Design the short shaft that takes the last axis's drive from a belt pulley to a mitre gear inside a robot's tilting wrist. All positions are distances along the shaft from the point where it crosses the second gear's axis. Two ball bearings, 10 × 19 × 5 mm, already sit in their housing at 25 to 30 and 47 to 52 mm; the mitre gear has a 10 mm bore, its hub face at 25 mm and an M4 set screw at 20 mm, while the pulley has an 8 mm bore, fills 54 to 66 mm and has an M3 set screw at 60.5 mm. The second gear's shaft, 10 mm thick, ends 12 mm from the crossing point. Peak torque is 0.55 N m in both directions at up to 4,200 rpm. The shaft must go in from the pulley's side and stay put endways without extra parts; yearly need: 300.

Since the shaft goes in from one side through bearings that are already seated, everything ahead of its collar must pass their 10 mm bores. I turn it from 42CrMo4, 54 mm long.

From the crossing point, a 10 mm journal runs from 12 to 52 mm, ground because it carries both bearings and the gear. It starts at 12 mm, which keeps it clear of the other shaft. Next comes a collar, 12.5 mm across and 2 mm thick, which fills the gap between bearing and pulley. The pulley's seat is 8 mm thick and 12 mm long, the pulley's full width.

The collar bears on the outer bearing and the gear's hub on the inner one. Once the gear's set screw is tight, the shaft is held both ways without a circlip.

Two milled flats, about 0.5 mm deep, lie under the set screws, so that the drive doesn't rely on friction on a round shaft and burrs stay below the seats. Torsion is small: 0.55 N m on a 7.5 mm core gives under 7 MPa.

The part in OpenSCAD (millimetres):

```openscad
// Cross shaft. z = 0 is the crossing point, and the shaft lies on the -z side of it: 52 mm in the brief is z = -52.

$fn = 96;

LEAD_IN = 0.5;
FORK_FLOOR = 52;
PULLEY_WIDE = 12;
J6_PULLEY_Y = -54;
SHAFT_FLAT = 3.5;

START = J6_PULLEY_Y - PULLEY_WIDE;
END = -12;
PULLEY_R = (8 - 0.02) / 2;
COLLAR_R = 12.5 / 2;
SHAFT_R = 10 / 2;
COLLAR_LOW_LEAD = 0.4;
COLLAR_TOP_LEAD = 0.25;

CROSS_FLATS = [[SHAFT_FLAT, -64, -57], [4.5, -23, -17]];

// The half section of a turned shape as (radius, z), with a lead-in on every outside corner.
module half_section() {
    polygon([
        [0, START],
        [PULLEY_R - LEAD_IN, START],
        [PULLEY_R, START + LEAD_IN],
        [PULLEY_R, J6_PULLEY_Y],
        [COLLAR_R - COLLAR_LOW_LEAD, J6_PULLEY_Y],
        [COLLAR_R, J6_PULLEY_Y + COLLAR_LOW_LEAD],
        [COLLAR_R, -FORK_FLOOR - COLLAR_TOP_LEAD],
        [COLLAR_R - COLLAR_TOP_LEAD, -FORK_FLOOR],
        [SHAFT_R, -FORK_FLOOR],
        [SHAFT_R, END - LEAD_IN],
        [SHAFT_R - LEAD_IN, END],
        [0, END]
    ]);
}

module flat(at, z0, z1) {
    translate([at, -6, z0])
        cube([4, 12, z1 - z0]);
}

difference() {
    rotate_extrude()
        half_section();
    for (sizes = CROSS_FLATS)
        flat(sizes[0], sizes[1], sizes[2]);
}
```
